House the vacuum equipment on the arm of a sheet lifter; 100 a year.

Datum: the middle of the mounting side, x forward, y up, depth outward. Four M6 points lie at x = ±73, y = -158 and 18. Inside go two pumps (54 x 98, 120 deep), two filters and two valves (up to 110 deep), each on two M4 screws (84 apart for the pumps, 48 for the filters and 40 for the valves), and a circuit board on M3 screws, 150 x 94 apart.

A valve block, 130 x 120, stands on top at y = 190, centred at x = -70, depth 89. Its fittings hang down at x = -25 (depths 74, 104) and x = -60 (depths 44, 74, 104, 134) and need 21 mm each. Its M4 screws are at x = -18 (depths 44, 134) and x = -76 (depth 89).

Hoses and cables enter from behind, above and below; a 22 mm warning lamp stands on top. A cover closes the rest. Expect splashes and 5 kg of contents.

Every unit should be reachable once the cover is off, so the box is only a floor, a back and a top bent from one sheet. Both ends and the front stay open for the cover. At 380 high, 172 wide and 160 deep, it leaves 36 mm in front of the pumps for hoses.

I choose 4 mm DC01. That grade is normally rolled only up to 3 mm, so the order must name pickled hot-rolled sheet, DD11, which bends well too. The contents are light, but the wall carries their threads, and 4 mm gives an M4 screw nearly six turns. That saves nuts behind the back, where the arm is in the way.

The floor and top end in 26 mm lips, turned inward. They stiffen the open edges and take the cover's four M4 screws.

The top has six 21 mm holes for the block's fittings, its screw holes, one for a warning lamp and one for leads. The back has a 30 mm entry, and the floor a 20 mm outlet. All are laser-cut before bending. Only the cover's four M4 holes in the lips are drilled and tapped after it: their edges lie 5 mm from the bend, less than twice the sheet's thickness, and would be pulled out of round. The top's 21 mm hole at depth 134 ends 7.5 mm from the lip's bend, just under that too, but it has no thread, and a slight stretch towards the bend still lets its fitting through. Then the box is powder coated.

The model, in CadQuery:

```python
"""Vacuum box. Floor, back and top in one; its x points forward."""

import cadquery as cq

ARM_Y = 96
ARM_T = 12
BOX_X = -305
BOX_W = 172
BOX_H = 380
BOX_DEEP = 160
BOX_T = 4
BOSS_H = 15
BOX_Y = ARM_Y + ARM_T + BOSS_H
BOX_SCREWS = [(x, y) for x in (-73, 73) for y in (-158, 18)]
BOX_LID_SCREWS = [(x, y) for x in (-60, 60) for y in (-175, 175)]
PUMPS, FILTERS, VACUUM_VALVES = [(-44, -112), (44, -112)], [(-40, -30), (40, -30)], [(-40, 22), (40, 22)]
PUMP_SCREW, FILTER_SCREW, VACUUM_VALVE_SCREW = 42, 24, 20
BOARD_AT = (0, 108)
BOARD_HOLES = (150, 94)
BLOCK_X = -235
BLOCK_Y = 212
TANK_GALLERY_Y = 15
CUP_GALLERY_Y = 45
BLOCK_CHECK = -45
BLOCK_DROP = -10
BLOCK_SCREWS = [(-52, -CUP_GALLERY_Y), (-52, CUP_GALLERY_Y), (6, 0)]
BEACON_AT, LEAD_WAY = (-345, 152), (-368, BLOCK_Y)

BOX_BOARD_HOLES = [(BOARD_AT[0] + i * BOARD_HOLES[0] / 2, BOARD_AT[1] + k * BOARD_HOLES[1] / 2) for i in (-1, 1) for k in (-1, 1)]
BOX_UNIT_SCREWS = [(x, y + k * pitch) for places, pitch in ((PUMPS, PUMP_SCREW), (FILTERS, FILTER_SCREW)) for x, y in places for k in (-1, 1)] + [(x + k * VACUUM_VALVE_SCREW, y) for x, y in VACUUM_VALVES for k in (-1, 1)]
BOX_INLET, BOX_OUTLET = (0, -30), (0, 60)  # in the back and in the floor
TANK_GALLERIES, CUP_GALLERIES = (-TANK_GALLERY_Y, TANK_GALLERY_Y), (-CUP_GALLERY_Y, CUP_GALLERY_Y)
BLOCK_DROPS = [(BLOCK_CHECK, y) for y in TANK_GALLERIES] + [(BLOCK_DROP, y) for y in TANK_GALLERIES + CUP_GALLERIES]  # from the pumps, to the valves, from the filters

half = BOX_H / 2

# bent sheet: inside radius BOX_T, with a 26 mm lip along each side of the opening
inside = (
    cq.Workplane("XY", origin=(0, 0, BOX_T))
    .box(BOX_W, BOX_H - 2 * BOX_T, BOX_DEEP - 2 * BOX_T, centered=(True, True, False))
    .edges("|X")
    .fillet(BOX_T)
)
opening = cq.Workplane("XY", origin=(0, 0, BOX_DEEP / 2)).box(BOX_W, BOX_H - 2 * 26, BOX_DEEP, centered=(True, True, False))
box = (
    cq.Workplane("XY")
    .box(BOX_W, BOX_H, BOX_DEEP, centered=(True, True, False))
    .edges("|X")
    .fillet(2 * BOX_T)
    .cut(inside)
    .cut(opening)
)

box = (
    box.copyWorkplane(cq.Workplane("XY"))
    .pushPoints(BOX_SCREWS).circle(6.6 / 2).cutBlind(BOX_T)
    .pushPoints(BOX_UNIT_SCREWS).circle(4 / 2).cutBlind(BOX_T)
    .pushPoints(BOX_BOARD_HOLES).circle(3 / 2).cutBlind(BOX_T)
    .pushPoints([BOX_INLET]).circle(30 / 2).cutBlind(BOX_T)
)

box = (
    box.copyWorkplane(cq.Workplane("XY", origin=(0, 0, BOX_DEEP)))
    .pushPoints(BOX_LID_SCREWS).circle(4 / 2).cutBlind(-BOX_T)
)

box = box.copyWorkplane(cq.Workplane("XZ", origin=(0, half, 0)))
for places, d in ((BLOCK_DROPS, 21), (BLOCK_SCREWS, 4)):
    box = box.pushPoints([(BOX_X - BLOCK_X - x, BLOCK_Y + y - BOX_Y) for x, y in places]).circle(d / 2).cutBlind(BOX_T)
box = (
    box.pushPoints([(BOX_X - BEACON_AT[0], BEACON_AT[1] - BOX_Y)]).circle(22.5 / 2).cutBlind(BOX_T)
    .pushPoints([(BOX_X - LEAD_WAY[0], LEAD_WAY[1] - BOX_Y)]).circle(20 / 2).cutBlind(BOX_T)
)

box = (
    box.copyWorkplane(cq.Workplane("XZ", origin=(0, -half, 0)))
    .pushPoints([BOX_OUTLET]).circle(20 / 2).cutBlind(-BOX_T)
)

result = box
```
